What we need here is the cross pin that keeps a bucket tooth on its nose: 1,800 a year, hammered in and out on site with a punch.

From the tooth's middle plane, the nose reaches 20 mm each way and the tooth's outside is at 27 each way. The hole is 14.5 mm in the nose and 14 in the tooth's walls. The holes overlap by 13.5 mm on a fully seated tooth, but paint and the cast fit can hold a new one up to 1.5 mm off its seat, which leaves the pin 12 mm of room.

A polyurethane ring, 21 mm outside, 9.4 bore and 4 thick, lies in a recess in one flank of the nose, from 15.5 to 19.5 off the middle. It must grip the pin and hold it against shaking. The driver won't look which end goes first. Stones scrape along the tooth's sides. Prying can push the tooth off with about 15 kN.

The pin is 12 mm in diameter and 52 long, so each end lies 1 mm below the tooth's side, away from the stones.

The ring sits on one flank only, so the pin has a groove near each end and works either way round. The groove is 10 mm in diameter and 4 wide, and the 9.4 mm bore grips it by 0.3 a side. Flanks at 45° let a punch drive the pin through the ring, and a tapered 2 mm lead at each end spreads the ring on the way in.

The 15 kN splits between two sections. At the groove, 7,500 N on 78.5 mm² is 96 MPa in shear. The tooth's wall bears on the pin between groove and lead, 20.5 to 24 mm off the middle, so its force acts about 6.75 mm beyond the groove's inner end. There, 7,500 N × 6.75 mm on a section modulus of 98.2 mm³ adds about 520 MPa in bending. Alloy steel 42CrMo4 at 44 HRC takes both, and the hammer. The pin is turned from bright bar, hardened and blackened.

The part in FreeCAD (millimetres):

```python
"""Tooth pin."""

from math import radians, tan
import FreeCAD as App
import Part
from FreeCAD import Vector

TOOTH_W = 54
NOSE_W = 40
PIN_D = 12
PIN_L = TOOTH_W - 2
PIN_LEAD, PIN_TAPER = 2, 40
GROOVE_D = 10
RING_T = 4
RECESS_H = 4.5
RING_Z = NOSE_W / 2 - RECESS_H


def pin_profile():
    """(radius, z) of one half, from its end inward; the 45 degree flanks let a punch drive the pin through its ring."""
    r, end, depth = PIN_D / 2, PIN_L / 2, (PIN_D - GROOVE_D) / 2
    return [(r - PIN_LEAD * tan(radians(PIN_TAPER)), end), (r, end - PIN_LEAD),
            (r, RING_Z + RING_T + depth), (r - depth, RING_Z + RING_T), (r - depth, RING_Z), (r, RING_Z - depth)]


upper = pin_profile()
lower = [(r, -z) for r, z in reversed(upper)]

points = [(0, PIN_L / 2), *upper, *lower, (0, -PIN_L / 2), (0, PIN_L / 2)]
profile = Part.Face(Part.makePolygon([Vector(r, 0, z) for r, z in points]))
result = profile.revolve(Vector(0, 0, 0), Vector(0, 0, 1), 360)
Part.show(result)
```
